One gear is missing from the train in a toy robot's foot. It takes the drive from a small pinion and hands it on to a wheel, at 3:1 reduction in each mesh. Both mates turn about one axis, 9.17 mm from ours.

Our pin is 1.5 mm steel. Along it, measured from the end face of the gear before ours:
- Driving pinion: acetal, 9 teeth, module 0.5, 20°, shifted by +0.35, from −0.38 to 2.02 mm.
- Driven nylon wheel: 27 teeth, unshifted, from 2.27 to 5.67 mm.
- The housing's post ends at 5.74 mm.
- The gear before ours presses on our end face out to a radius of 2.8 mm. That thrust must pass through to the post.
- A large wheel also turns 0.4 mm from that face.

Our gear runs at 370 rpm with 12 mN m, or 56 mN m with the motor stalled. It is greased. 400,000 a year.

Two meshes of 3:1 on one centre distance give a 27-tooth wheel and a 9-tooth pinion, moulded as one piece. Nine teeth would be undercut, so the pinion is shifted by 0.35 like its counterpart.

Acetal runs quietly on steel and on the nylon wheel, and injection moulding gives both rows of teeth in one shot. The driving pinion is acetal too, and that pair wears and squeaks when dry, so this mesh depends on its grease.

The stalled motor sets the widths. At the pinion, 56 mN m / 2.25 mm = 25 N. Over 3.4 mm of contact, with a form factor near 0.3, that is 25 / (3.4 × 0.5 × 0.3) = 49 MPa, against about 65 MPa for acetal. The wheel's teeth carry only 8 N, so 1.8 mm is enough.

The gear is 5.7 mm long, which leaves 0.04 mm of play and passes the thrust straight to the post. The bore is 1.6 mm. The gate lies in a pocket 0.5 mm deep, so its stub can't touch the wheel beside it.

The model, in FreeCAD:

```python
"""Output gear."""

import math
import FreeCAD as App
import Part
from FreeCAD import Vector

MODULE, BACKLASH, SHIFT = 0.5, 0.12, 0.35  # the 9-tooth pinions are profile shifted
THIRD_FACE = 1.8
PINION_TEETH = 9
WHEEL_TEETH = 27
THIRD_X = 6.1
GEARS_END = 11.8
GEAR_BORE_R = 0.8
GATE_AT, GATE_POCKET_R, GATE_SUNK = (4.4, 0), 1.5, 0.5  # keeps a gear's gate off its neighbour


def tan(degrees):
    return math.tan(math.radians(degrees))


def polar(radius, degrees):
    return Vector(radius * math.cos(math.radians(degrees)), radius * math.sin(math.radians(degrees)), 0)


def teeth(count):
    """An involute wheel, 20 degrees, with a tooth on +x. A shifted pinion has its tips cut back."""
    pitch, shift = MODULE * count / 2, MODULE * SHIFT * (count == PINION_TEETH)
    base, tip, root = pitch * math.cos(math.radians(20)), pitch + 0.95 * MODULE + 0.55 * shift, pitch - 1.2 * MODULE + shift

    def half(radius):
        pressure = math.acos(min(base / radius, 1))
        return math.degrees((math.pi * MODULE - BACKLASH + 4 * shift * tan(20)) / 4 / pitch + tan(20) - math.radians(20) - math.tan(pressure) + pressure)

    start = max(base, root + 0.05)
    flank, edges = [(r, half(r)) for r in (start, (2 * start + tip) / 3, tip)], []
    foot = half(start)
    for k in range(count):
        a = k * 360 / count
        up, down = [polar(r, a - h) for r, h in flank], [polar(r, a + h) for r, h in flank[::-1]]
        edges += [
            Part.LineSegment(polar(root, a - foot), up[0]).toShape(),
            Part.Arc(*up).toShape(),
            Part.LineSegment(up[-1], down[0]).toShape(),
            Part.Arc(*down).toShape(),
            Part.LineSegment(down[-1], polar(root, a + foot)).toShape(),
            Part.LineSegment(polar(root, a + foot), polar(root, a + 360 / count - foot)).toShape(),
        ]
    return Part.Face(Part.Wire(edges))


def gate_pocket():
    height = GATE_SUNK + 1
    return Part.makeCone(GATE_POCKET_R + height * tan(10), GATE_POCKET_R, height, Vector(*GATE_AT, -1))


face = THIRD_FACE
long = GEARS_END - THIRD_X

wheel = teeth(WHEEL_TEETH).extrude(Vector(0, 0, face))
pinion = teeth(PINION_TEETH).extrude(Vector(0, 0, long))
bore = Part.makeCylinder(GEAR_BORE_R, long + 2, Vector(0, 0, -1))

part = wheel.fuse(pinion).removeSplitter()
part = part.cut(bore).cut(gate_pocket())

result = part.removeSplitter()
Part.show(result)
```
